The user sets a letter scale to zero by raising or lowering one of its three feet. This part is that foot and its handle.

1. It runs upright in a boss threaded M3 x 0.5 from 4 to 12 mm above the desk, at the middle setting.
2. The other two feet are 97 mm away. The stand must tilt at least 1.5 degrees each way.
3. It is turned with finger and thumb from above, without tools, and must stay where it is set.
4. Beside the boss the base rises: at 13 mm above the desk there is room for 8 mm round the axis.
5. It carries up to 40 N when someone presses on the scale.
6. It stands on bare desk tops.
7. 20,000 a year.

A tilt of 1.5 degrees over 97 mm needs 2.5 mm of travel each way. The shank is 19 mm long from tip to knob and threaded almost to the top. It can go down 6 mm from the middle setting before the thread ends; upwards, the boss reaches the desk after about 3.7 mm.

One turn lifts the foot 0.5 mm, or 0.3 degrees, which is fine enough to set by eye. The M3 thread locks itself, and 40 N on its core is only about 9 MPa.

The knob is a flat disc, 12 mm across and 2 mm thick, and clears the base at its lowest setting. Shank and knob are one piece of C10C steel, cold headed, with the thread rolled, so there is no joint to work loose. The tip is rounded to 1 mm so that it does not scratch the desk.

CAD program (FreeCAD, mm):

```python
"""Zero screw."""

import FreeCAD as App
import Part
from FreeCAD import Vector
import math

EDGE = 0.3
THREAD = 3
KNOB_D, KNOB_T, KNOB_Z, KNOB_EDGE = 12, 2, 19, 0.4
PIP_D, PIP_H, TIP_R = 3, 0.4, 1

shank = THREAD

r, top = shank / 2, KNOB_Z + KNOB_T
knob_r = KNOB_D / 2


def line(a, b):
    return Part.LineSegment(Vector(a[0], 0, a[1]), Vector(b[0], 0, b[1])).toShape()


def quarter(a, corner, b):
    """Quarter arc from a to b that rounds off the corner."""
    start, end = Vector(a[0], 0, a[1]), Vector(b[0], 0, b[1])
    sharp = Vector(corner[0], 0, corner[1])
    centre = start + end - sharp
    middle = centre + (sharp - centre) * math.sqrt(0.5)
    return Part.Arc(start, middle, end).toShape()


profile = Part.Wire([
    line((0, 0), (r - TIP_R, 0)),
    quarter((r - TIP_R, 0), (r, 0), (r, TIP_R)),
    line((r, TIP_R), (r, KNOB_Z - EDGE)),
    quarter((r, KNOB_Z - EDGE), (r, KNOB_Z), (r + EDGE, KNOB_Z)),
    line((r + EDGE, KNOB_Z), (knob_r - KNOB_EDGE, KNOB_Z)),
    quarter((knob_r - KNOB_EDGE, KNOB_Z), (knob_r, KNOB_Z), (knob_r, KNOB_Z + KNOB_EDGE)),
    line((knob_r, KNOB_Z + KNOB_EDGE), (knob_r, top - KNOB_EDGE)),
    quarter((knob_r, top - KNOB_EDGE), (knob_r, top), (knob_r - KNOB_EDGE, top)),
    line((knob_r - KNOB_EDGE, top), (PIP_D / 2, top)),
    line((PIP_D / 2, top), (PIP_D / 2 - PIP_H, top + PIP_H)),
    line((PIP_D / 2 - PIP_H, top + PIP_H), (0, top + PIP_H)),
    line((0, top + PIP_H), (0, 0)),
])

result = Part.Face(profile).revolve(Vector(0, 0, 0), Vector(0, 0, 1), 360)
Part.show(result)
```
